The moving carriage of a laser cutter needs side walls, 200 a year. Take x from the middle of the beam it rides on, and heights from the underside of the carriage plate. The roof is at 315 mm, the back at x -165; the wall may reach x 300 and down to -275. It must close a bellows frame, a 20 mm wide band whose outer edge runs from x -155 to 140 at height 30, down the back to -25 and down the front to -238, with M5 screws at (-120, 20), (100, 20) and (130, -210). M5 screws also join it to the roof at (-150, 70), (-150, 260) and (170, 300), and to the Z unit at (185, -241) and (185, 144). A front cover comes off by hand at (222, -115) and (222, 160). A striker passes just under height 0. An 80 mm servo at x -30, heights 132 to 257, must be cooled. Sparks fly below the beam.

All the neighbours meet the wall in one plane, so it stays flat: 2 mm 5052-H32, laser-cut, with no bend. Aluminium keeps the moving mass down, and one outline serves both sides.

The sheet is 400 mm long and 585 mm high, cut out round the beam. Over the beam its edge lies at height 0, so it backs the top of the bellows band and lets the striker pass beneath; the last 25 mm of the band's rear leg hang free. In front of the beam the edge stands at x 120, the band's inner edge, and steps out to 140 below the frame.

Three rows of nine slots, 30 x 11 mm, sit beside the servo. They give about 8,200 mm² of vent and stay well above the beam, away from the sparks.

The screw holes are 5.5 mm. The two for the front cover are 6.4 mm and take pressed-in M5 nuts, because 2 mm of aluminium holds no lasting thread for screws that are often undone.

The part in CadQuery (millimetres):

```python
"""Carriage side. Reaches round the beam; three rows of vents cool the servos. z = 0 is its top."""

import cadquery as cq

CLEAR = {4: 4.5, 5: 5.5, 6: 6.6, 8: 9, 10: 11, 12: 13.5}
CLINCH_HOLE = 6.4
SHEET = 2
GUIDE_X_HEIGHT = 30
PLATE = 20
BEAM_TOP = 960
BEAM_W = 200
CARRIAGE_Z = BEAM_TOP + GUIDE_X_HEIGHT
CARRIAGE_REAR = -163
SADDLE_X = BEAM_W / 2 + GUIDE_X_HEIGHT
Z_BODY_X = SADDLE_X + PLATE
Z_BODY_Z = (755, 1128)
ROOF_SCREWS = [(-150, 1060), (-150, 1250), (170, 1290)]
Z_PLATE_T = 12
SHELL_SCREW_X = 35
SHELL_X = (CARRIAGE_REAR - SHEET, 235)
SHELL_FOOT = 720
SHELL_TOP = 1305
THUMB_X = 222
THUMB_Z = (875, 1150)
PLEAT = 20
X_BELLOWS_X = (-155, 140)
X_BELLOWS_Z = (752, 965, 1020)
X_FRAME_SCREWS = [(-120, 1010), (100, 1010), (130, 780)]


def row(count, pitch):
    return [pitch * (k - (count - 1) / 2) for k in range(count)]


SHELL_SCREW_Z = (Z_BODY_Z[0] - Z_PLATE_T / 2, Z_BODY_Z[1] + Z_PLATE_T / 2)

(rear, front), throat, ear = SHELL_X, X_BELLOWS_X[1] - PLEAT, X_BELLOWS_Z[0]
outline = [
    (rear, CARRIAGE_Z),
    (rear, SHELL_TOP),
    (front, SHELL_TOP),
    (front, SHELL_FOOT),
    (X_BELLOWS_X[1], SHELL_FOOT),
    (X_BELLOWS_X[1], ear),
    (throat, ear),
    (throat, CARRIAGE_Z),
]
screws = X_FRAME_SCREWS + ROOF_SCREWS + [(Z_BODY_X + SHELL_SCREW_X, z) for z in SHELL_SCREW_Z]

# Sketched in x and z; it faces -y.
result = (
    cq.Workplane("XZ", origin=(0, SHEET / 2, 0))
    .polyline([(x, z - SHELL_TOP) for x, z in outline])
    .close()
    .extrude(SHEET)
    .edges("|Y")
    .fillet(4)
    .pushPoints([(x - 6, z - 142) for x in row(9, 24) for z in row(3, 46)])
    .slot2D(30, 11, 90)
    .cutBlind(SHEET)
    .pushPoints([(x, z - SHELL_TOP) for x, z in screws])
    .circle(CLEAR[5] / 2)
    .cutBlind(SHEET)
    .pushPoints([(THUMB_X, z - SHELL_TOP) for z in THUMB_Z])
    .circle(CLINCH_HOLE / 2)
    .cutBlind(SHEET)
)
```
